A low bar pulls a banner taut across a booth's front. It hangs between supports 2768.6 mm apart, and this member is one of the two equal lengths that meet at its middle. One end, at 0, butts against a 25.4 mm round shoulder, and the other, at 1219.2 mm, against the second length. At both ends a pin of 19.3 mm diameter enters by 76.2 mm, its last 12 mm tapered to 14.3 mm, with an M6 thread across it 50.8 mm from the end. The banner pulls up with 100 N, spread along the bar, which should bow less than 40 mm; a hand may press its middle down with 100 N. The bar is taken apart after every indoor show. Quantity: 200 a year.

Stiffness decides the section. In 6061-T6 tube, 1 in x 1/8 in, the second moment of area is 13,970 mm⁴, and the whole bar bows 5 x 100 x 2769³ / (384 x 69,000 x 13,970) = 29 mm. A 1/16 in wall would give 47 mm, which is too much, and its bore would be far too loose on the pins.

The stock bore is 19.05 mm, slightly smaller than the pins. Both ends are therefore reamed to 19.5 mm for 67 mm, which leaves 0.2 mm of play. Beyond that depth the pin's taper already clears the plain bore.

A 6.5 mm hole through one wall, 50.8 mm from each end, takes the screw. Both holes are on the same side, so all screws can enter from below. The tube is sawn square, drilled and then reamed, so the reamer also clears burrs from the drilling.

The model, in FreeCAD:

```python
"""Front tube."""

import FreeCAD as App
import Part
from FreeCAD import Vector

INCH = 25.4
CELL = 6 * INCH
CHORD_D = INCH
CHORD_R = CHORD_D / 2
SCREW_AT = 2 * INCH  # from the seam
SCREW_HOLE = 6.5  # for an M6 screw
BRACE_WALL = INCH / 8  # the whole bar bows 29 under its banner
SOCKET_D, SOCKET_L = 19.5, 67  # reamed from the 3/4 in bore


def tube(length, holes, wall, hole_d=SCREW_HOLE):
    """1 in tube along z, drilled through one wall."""
    drills = [
        Part.makeCylinder(hole_d / 2, CHORD_D, Vector(0, 0, z), Vector(1, 0, 0))
        for z in holes
    ]
    outer = Part.makeCylinder(CHORD_R, length)
    bore = Part.makeCylinder(CHORD_R - wall, length)
    return outer.cut(bore).cut(drills)


cells = 8

length = cells * CELL
sockets = [
    Part.makeCylinder(SOCKET_D / 2, SOCKET_L, Vector(0, 0, z))
    for z in (0, length - SOCKET_L)
]
result = tube(length, [SCREW_AT, length - SCREW_AT], wall=BRACE_WALL).cut(sockets)
Part.show(result)
```
